Top plate of a boat's welded aluminium mast. Datum: radar centre; sizes in mm, aft unless noted.

- Below: four 40 square legs at 264 and 103, 157 off centre.
- Above: four 25 square posts at 273 and 113, 164.5 off centre, closed on top. Rain and condensate must drain into the legs.
- Beside: two upright cheeks, 4 thick, flat against the legs' outer faces and welded to the plate's edges from 287 to 75.
- Radar: 4 kg, four M8 on a 140 square; its plug points down at 105.
- Junction box at 240: two M5, 108 off centre; downward plugs over 24 x 168.
- Leads rise to the roof at 296.
- Underneath: camera, two M4 35 ahead, 36 off centre; two radios, M4 at 90 and 194, 48 off centre.
- Stick antenna, 1 inch x 14 thread, at 309, 158 to starboard; M8 flagstaff at 313, 158 to port. Coax passes at 185, 98 to starboard.
- Loads: 2 g snatch, 200 N shove.
- Salt air; 10 a year.

All the gear here bolts to a flat face or passes through it, so one laser-cut plate does the job. Aluminium 5052-H32 welds to the legs and posts and is coated with them.

The plate is 450 x 354 x 5 mm. It is as wide as the legs' outer faces, so that the cheeks lie flat against both, and narrows forward under the round radar. The radar hangs 83 mm ahead of the fore legs: 4 kg at 2 g gives 6.5 N m. The legs hold only 40 mm of the plate on each side; if those two strips took it all, 6,500 / 333 mm³ would be about 20 MPa, against some 65 MPa for 5052 softened by welding.

A 52 x 196 mm window leaves room round the junction box's plugs. The aft edge is notched between two ears: leads rise through the notch, while the ears carry antenna and flagstaff. An 8.5 mm hole under each post drains it into the leg below.

The M4 holes are tapped, so camera and radios need no nuts. The antenna's thread gets under three turns in 5 mm and therefore needs a lock nut.

The part in CadQuery (millimetres):

```python
"""Head plate. x runs forward from the boat's transom, with the radar's centre at x = 1665; y runs to port, and z up from the plate's underside."""

import cadquery as cq

SIDES = (-1, 1)  # starboard, port
CLEAR = {3: 3.4, 4: 4.5, 5: 5.5, 6: 6.6, 8: 9}  # clearance holes


def grid(x, y, dx, dy):
    return [(x + a * dx / 2, y + b * dy / 2) for a in SIDES for b in SIDES]


LEG = 40
LEG_Y = 157
MAST_DRAIN = 8.5  # the posts are closed on top; each drains into the leg under it
HEAD_T = 5
HEAD_Y = LEG_Y + LEG / 2
HEAD_X = (1335, 1590)
POST = 25
POST_X = (1392, 1552)
POST_Y = HEAD_Y - POST / 2
RADAR_X = 1665
RADAR_BOLTS = 140
RADAR_SEAT_R = 120
FRONT_CAMERA_X = 1700
JUNCTION_X = 1425
JUNCTION_SCREWS = [(JUNCTION_X, s * 108) for s in SIDES]
SOCKET_WINDOW = (52, 196)
RADAR_SOCKET, RADAR_WAY_D = (1560, 0), 22
RADIOS, RADIO = {"Router": (1523, 48), "AIS transponder": (1523, -48)}, (60, 90, 32)  # under the head plate, close to their aerials
AERIAL_WAY, AERIAL_WAY_D = (1480, -98), 16
MOUNT_D = 25.4
STICK, STAFF = (1356, -158), (1352, 158)


def flat(points, thickness, radius):
    """A plate on z = 0 with rounded corners."""
    return cq.Workplane("XY").polyline(points).close().extrude(thickness).edges("|Z").fillet(radius)


def oblong(x0, x1, width, radius, y=0):
    return flat([(x0, y - width / 2), (x1, y - width / 2), (x1, y + width / 2), (x0, y + width / 2)], HEAD_T, radius)


def both_sides(half):
    return [(x, -y) for x, y in half] + half[::-1]


RADAR_SCREWS = grid(RADAR_X, 0, RADAR_BOLTS, RADAR_BOLTS)
CAMERA_SCREWS = [(FRONT_CAMERA_X, s * 36) for s in SIDES]
RADIO_SCREWS = [(x + s * (RADIO[1] / 2 + 7), y) for x, y in RADIOS.values() for s in SIDES]
POSTS = [(x, s * POST_Y) for s in SIDES for x in POST_X]

plate = (
    flat(both_sides([(HEAD_X[0], HEAD_Y), (HEAD_X[1], HEAD_Y), (RADAR_X + RADAR_SEAT_R - 25, 90), (RADAR_X + RADAR_SEAT_R, 40)]), HEAD_T, 12)
    .cut(oblong(HEAD_X[0] - 20, POST_X[0] - 14, 2 * STAFF[1] - 44, 8))
    .cut(oblong(JUNCTION_X - SOCKET_WINDOW[0] / 2, JUNCTION_X + SOCKET_WINDOW[0] / 2, SOCKET_WINDOW[1], 8))
)

for places, d in [
    ([*RADAR_SCREWS, STAFF], CLEAR[8]),
    (JUNCTION_SCREWS, CLEAR[5]),
    ([RADAR_SOCKET], RADAR_WAY_D),
    ([AERIAL_WAY], AERIAL_WAY_D),
    ([STICK], MOUNT_D),
    (CAMERA_SCREWS + RADIO_SCREWS, 4),
    (POSTS, MAST_DRAIN),
]:
    plate = plate.cut(cq.Workplane("XY").pushPoints(places).circle(d / 2).extrude(HEAD_T))

result = plate
```
